Datum: the pressure screw's axis, on the arm's centreline, with the head shut and the arm level.

- Upper limb of one of two arms that press down a heated plate; 800 a year.
- At 0: a threaded bush, 24 mm in diameter and upright, takes 2.5 kN upward from the screw.
- 43 mm behind: a cross sleeve, 20 mm in diameter and 50 long, takes the links' push of 4.8 kN forward and 2.15 kN down.
- 130 mm behind: an upright bush, 14 mm in diameter, for a stop screw.
- 350.5 mm behind: the centreline meets that of a leg, 40 wide and 25 deep, which slopes down and back at 65 degrees to the arm.
- The links pass either side with 51 mm between them.
- The bushes, sleeve and leg are welded on.
- Bending of the arm adds to hand effort.

The moment is greatest at the elbow: 2.5 kN x 350.5 mm less 2.15 kN x 307.5 mm leaves 215 N m, with 4.8 kN of tension. Rectangular tube of 40 x 25 x 3 mm carries this at about 100 MPa. The stop screw's hole, where the moment is smaller but the top and bottom walls are cut, comes out about the same. S355 leaves a factor of more than three.

The section matches the leg, so a single mitre of 32.5 degrees on each makes the elbow, and it leaves 5.5 mm to the links on each side.

The tube is sawn and drilled in a jig. The 24 and 14 mm holes go through both flat walls, so each bush can be welded above and below. The 20 mm cross hole takes nearly all of the 25 mm side walls. At that point the moment is only 108 N m, and the top and bottom walls carry it at about 50 MPa in bending. The nose ends 46 mm ahead of the screw. Powder coat follows welding.

The part in CadQuery (millimetres):

```python
"""Arm. Its origin lies on the pressure screw."""

from math import cos, radians, sin, tan
import cadquery as cq

TUBE_W, TUBE_H, WALL, TUBE_R = 40, 25, 3, 4  # the tube of arm and leg
INSERT_D = 14
ARM_PIVOT = (-372, 200)
SLEEVE_D = 20
ARM_Z, NOSE_X, LINK_X, STOP_X = 246, 46, -43, -130
LEG_ANGLE = 65
ELBOW_L = (ARM_Z - ARM_PIVOT[1]) / sin(radians(LEG_ANGLE))
ELBOW_X = ARM_PIVOT[0] + ELBOW_L * cos(radians(LEG_ANGLE))
MITRE = TUBE_H / 2 * tan(radians(LEG_ANGLE / 2))
BUSH_D = 24


def tube(start, end, width=TUBE_W, height=TUBE_H):
    """A length of rectangular tube along x."""
    outer = cq.Sketch().rect(width, height).vertices().fillet(TUBE_R)
    inner = (
        cq.Sketch()
        .rect(width - 2 * WALL, height - 2 * WALL)
        .vertices()
        .fillet(TUBE_R - WALL)
    )
    plane = cq.Workplane("YZ", origin=(start, 0, 0))
    bore = plane.placeSketch(inner).extrude(end - start)
    return plane.placeSketch(outer).extrude(end - start).cut(bore)


mitre_cut = (
    cq.Workplane("XZ")
    .polyline(
        [
            (ELBOW_X - 3 * MITRE, 1.5 * TUBE_H),
            (ELBOW_X + 3 * MITRE, -1.5 * TUBE_H),
            (ELBOW_X - 3 * MITRE, -1.5 * TUBE_H),
        ]
    )
    .close()
    .extrude(TUBE_W, both=True)
)
bush_hole = cq.Workplane("XY").circle(BUSH_D / 2).extrude(TUBE_H, both=True)
stop_hole = (
    cq.Workplane("XY")
    .center(STOP_X, 0)
    .circle(INSERT_D / 2)
    .extrude(TUBE_H, both=True)
)
link_hole = (
    cq.Workplane("XZ")
    .center(LINK_X, 0)
    .circle(SLEEVE_D / 2)
    .extrude(TUBE_W, both=True)
)

arm = (
    tube(ELBOW_X - 2 * MITRE, NOSE_X)
    .cut(mitre_cut)
    .cut(bush_hole)
    .cut(stop_hole)
    .cut(link_hole)
)

result = arm
```
